One side wall of a powered knee, 200 a year, ties pivot, thigh strut and screw drive together under half of 129 N m. From the pivot (y forward, z up, x outward from the mid-plane) it holds a 20 x 32 x 10 mm bearing starting at x 13.5, and closes on drive blocks and strut tongues at x 16. Pins of 8 mm at (88.5, 42) and (88.5, 222) and of 4 mm at (78.5, 52) and (48, 249.5) locate the blocks; their threads are M4 at (70, 44.5) and (89, 56), M5 at (48, 240.5) and (91, 240.5), and the tongues' are M5 at y 22.5, z 70, 83, 185 and 201. It guides a 10 mm wide shoe along y 67 from z 53 to 247, face at x 17.85, stops an 8 mm pin at (7.4, 46.4) that ends at x 15 in a 0.5 mm bevel, and lets a spanner reach a bolt at (83, 189). Outside it takes M3 screws: the motor cap's at (43, 199) and (91, 199), a cable cover's at (48, 100) and (48, 140), a panel's at (42, 46) and (49, 70), and those of an angle sensor and its cover at (±19.5, 0) and (±11, -16). Cables pass through it at y 33, between z 120 and 170. Above the pivot's boss its back edge comes no further back than y -3, which leaves 25 mm for a finger before the fully bent shank.

Bearing seat, shoe track and pin holes must agree with each other, so all are cut from the inside in one setting, in 7075 plate. The seat opens inward for that reason.

The wall is 4 mm thick, from x 16 to 20, with a 2.5 mm rim that boxes in the drive. A 47 mm boss rises to x 25 to house the bearing's full width. The track is 10.05 mm wide and 2 mm deep; its flanks guide, and the shoe stays 0.15 mm off the floor.

A slot of 24 x 6 mm admits the spanner. Beside it 59 mm of wall remains. Even at 2 mm throughout, as under the track, that gives 64.5 N m / 1,180 mm³ = 55 MPa.

The straight knee's pin lands in a hollowed abutment over 1.5 mm of its length, short of its bevel. With a matching wall opposite, 129 N m / 47 mm / 2 = 1.4 kN presses on 11.1 mm², or about 123 MPa. Countersunk screws leave the outside flat for covers.

The part in CadQuery (millimetres):

```python
"""Knee shell A."""

import math
import cadquery as cq

TENDON_BACK = 12
IDLER_Y = 21.5
IDLER_PIN = 8
TOP_IDLER_Z = 180
SHOE_W = 10
TRACK_X = 18
TRACK_Z = (9, 206)
HEAD_TOP = 212
TAIL_SCREWS, HEAD_SCREWS = [(3, 2.5), (22, 14)], [(-19, 198.5), (24, 198.5)]
TAIL_DOWEL, HEAD_DOWEL = (11.5, 10), (-19, 207.5)
ENCODER_SCREWS = [(-19.5, 0), (19.5, 0)]
KNEE_SECTOR = 55
SECTOR_HALF = 12.5
PIVOT_SEAT = 32
PIVOT_W = 10
KNEE_STOP, KNEE_STOP_D = (47, 81), 8   # radius and angle of the pin that stops the straight knee
KNEE_SHELL_BACK = -3
SPANNER_WINDOW = (7.5, 31.5, 145, 151)   # under the cap, level with the tension bolt's head when the joint is fully extended
KNEE_SCREW_Y = KNEE_SECTOR + TENDON_BACK
KNEE_NOSE_Z = 42
SHELL_HALF, SHELL_INSIDE, SHELL_DEPTH, SHELL_RIM = 20, 16, 34, 2.5
CHEEK_X = 13.5
BOSS_X = 25
BOSS_D = 50
SENSOR_COVER_SCREWS = [(-11, -16), (11, -16)]
KNEE_CAP = (145, 322)
STRUT_SCREW_Y = 22.5
CABLE_COVER_SCREWS = [(48, 100), (48, 140)]
SHELL_SLOT, PANEL_SCREWS = ((33, 126), (33, 164)), [(42, 46), (49, 70)]
COLLAR_H = 30
SOCKET_Z = 64
SOCKET_H = 28
THIGH_COLLAR_Z = 178
SOCKET_SCREWS, COLLAR_SCREWS = [(STRUT_SCREW_Y, 6), (STRUT_SCREW_Y, 19)], [(STRUT_SCREW_Y, 7), (STRUT_SCREW_Y, 23)]
CLEARANCE = {4: 4.5, 5: 5.5}
LEAD_IN = 0.4
SLIP = 0.02


def polar(radius, angle):
    return radius * math.cos(math.radians(angle)), radius * math.sin(math.radians(angle))


def outline(x, *corners):
    """A closed outline across X, through corners (y, z), or (y, z, radius) where it is rounded."""
    points, turns = [cq.Vector(c[0], c[1]) for c in corners], []
    for k, (corner, here) in enumerate(zip(corners, points)):
        back, on = (points[k - 1] - here).normalized(), (points[(k + 1) % len(points)] - here).normalized()
        if len(corner) > 2 and corner[2]:
            half = math.acos(back.dot(on)) / 2
            leg, rise = corner[2] / math.tan(half), corner[2] / math.sin(half) - corner[2]
            turns.append([here + back * leg, here + (back + on).normalized() * rise, here + on * leg])
        else:
            turns.append([here])
    start = turns[-1][-1]
    shape = cq.Workplane("YZ", origin=(x, 0, 0)).moveTo(start.x, start.y)
    for turn in turns:
        shape = shape.lineTo(turn[0].x, turn[0].y)
        if len(turn) > 1:
            shape = shape.threePointArc(turn[1], turn[2])
    return shape.close()


def oblong(x, y0, y1, z0, z1, radius=0):
    return outline(x, (y0, z0, radius), (y1, z0, radius), (y1, z1, radius), (y0, z1, radius))


def disc(d, start, end, spot=(0, 0)):
    return cq.Workplane("YZ", origin=(start, 0, 0)).moveTo(*spot).circle(d / 2).extrude(end - start)


def on_cartridge(spots):
    return [(KNEE_SCREW_Y + y, KNEE_NOSE_Z + z) for y, z in spots]


def sunk_holes(body, d, spots):
    """Clearance holes through the wall, countersunk for ISO 10642."""
    return body.pushPoints(spots).cskHole(CLEARANCE[d], 2 * 1.12 * d, 90, depth=WALL)


def cap_screws(skirt):
    return [(-24, skirt + 12), (24, skirt + 12)]


def strut_screws():
    return [(y, SOCKET_Z + z) for y, z in SOCKET_SCREWS] + [(y, THIGH_COLLAR_Z + z) for y, z in COLLAR_SCREWS]


WALL = SHELL_HALF - SHELL_INSIDE
front, back, top = KNEE_SCREW_Y + SHELL_DEPTH, KNEE_SCREW_Y - SHELL_DEPTH, KNEE_NOSE_Z + HEAD_TOP
nose, spine = KNEE_NOSE_Z - 14, 15
socket, collar = SOCKET_Z + SOCKET_H + 0.1, (THIGH_COLLAR_Z - 0.1, THIGH_COLLAR_Z + COLLAR_H + 0.1)
stop_y, stop_z = polar(*KNEE_STOP)
skirt = KNEE_CAP[0]
cartridge = (0, KNEE_SCREW_Y, KNEE_NOSE_Z)
outside = cq.Workplane("YZ", origin=(SHELL_HALF, 0, 0))

body = outline(0, (KNEE_SHELL_BACK, 0), (KNEE_SHELL_BACK, 60, 6), (spine, 60, 4), (spine, collar[1]), (26.5, collar[1], 4), (back, 222, 10), (back, top), (front, top),
               (front, nose, 13), (58, nose, 12), polar(BOSS_D / 2, -42)).extrude(SHELL_HALF)
cavity = outline(0, (-70, -70), (-70, socket), (spine + SHELL_RIM, socket), (spine + SHELL_RIM, collar[0]), (5, collar[0]), (5, collar[1] + 3),
                 (27, collar[1] + 3), (27, collar[1]), (29.3, collar[1]), (back + SHELL_RIM, 221.5, 10), (back + SHELL_RIM, top + 9), (front - SHELL_RIM, top + 9),
                 (front - SHELL_RIM, nose + SHELL_RIM, 10.5), (60, nose + SHELL_RIM), (60, -70)).extrude(SHELL_INSIDE)

# Wall and rim, with the inside corner at the pivot rounded for the cutter
corner_z = math.sqrt((BOSS_D / 2) ** 2 - KNEE_SHELL_BACK ** 2)
shell = (
    body.union(disc(BOSS_D, 0, SHELL_HALF))
    .edges(cq.selectors.NearestToPointSelector((SHELL_HALF / 2, KNEE_SHELL_BACK, corner_z)))
    .fillet(6)
    .cut(cavity)
)

# Pivot boss
shell = (
    shell.union(disc(BOSS_D - 3, CHEEK_X, BOSS_X))
    .cut(disc(PIVOT_SEAT, 0, CHEEK_X + PIVOT_W))   # bearing 3804
    .cut(cq.Workplane(obj=cq.Solid.makeCone(PIVOT_SEAT / 2 + LEAD_IN, PIVOT_SEAT / 2, LEAD_IN, cq.Vector(CHEEK_X, 0, 0), cq.Vector(1, 0, 0))))
    .cut(disc(27, 0, BOSS_X))
)

# Shoe track, pockets beside it and spanner window
shell = shell.cut(oblong(0, -SHOE_W / 2 - 0.025, SHOE_W / 2 + 0.025, *TRACK_Z, 3.5).extrude(TRACK_X).translate(cartridge))
for y0, y1 in ((9, 28), (-22, -9)):
    recess = oblong(SHELL_INSIDE, y0, y1, 28 if y0 > 0 else 106, skirt - 2, 5).extrude(TRACK_X - 0.5 - SHELL_INSIDE)
    shell = shell.cut(recess.translate(cartridge))
shell = shell.cut(oblong(SHELL_INSIDE, *SPANNER_WINDOW, 1.6).extrude(WALL).translate(cartridge))

# Holes for screw drive and motor cap
shell = shell.copyWorkplane(outside)
for d, spots in ((IDLER_PIN, [(IDLER_Y, 0), (IDLER_Y, TOP_IDLER_Z)]), (4, [TAIL_DOWEL, HEAD_DOWEL])):   # these locate both blocks
    shell = shell.pushPoints(on_cartridge(spots)).hole(d + SLIP, WALL)
shell = sunk_holes(shell, 4, on_cartridge(TAIL_SCREWS))
shell = sunk_holes(shell, 5, on_cartridge(HEAD_SCREWS))
shell = shell.pushPoints(on_cartridge(cap_screws(skirt))).hole(3, WALL)
shell = (
    shell.copyWorkplane(cq.Workplane("YZ", origin=(BOSS_X, 0, 0)))
    .pushPoints(ENCODER_SCREWS + SENSOR_COVER_SCREWS)
    .hole(3, BOSS_X - CHEEK_X)
)

# the straight knee's pin meets it
stop_x = SECTOR_HALF + 0.5
stop = (
    oblong(stop_x, KNEE_SHELL_BACK, stop_y - 1.5, stop_z - 10, stop_z + 7)
    .extrude(SHELL_INSIDE - stop_x)
    .cut(disc(KNEE_STOP_D, stop_x, SHELL_INSIDE, (stop_y, stop_z)))
)
shell = shell.union(stop)

# Strut screws, cable slot, and threads for cable cover and panel
shell = sunk_holes(shell.copyWorkplane(outside), 5, strut_screws())
(slot_y, slot_z0), (_, slot_z1) = SHELL_SLOT
shell = (
    shell.pushPoints([(slot_y, (slot_z0 + slot_z1) / 2)])
    .slot2D(slot_z1 - slot_z0 + 13, 13, 90)
    .cutBlind(-WALL)
    .pushPoints(CABLE_COVER_SCREWS + PANEL_SCREWS)
    .hole(3, WALL)
)

result = shell
```
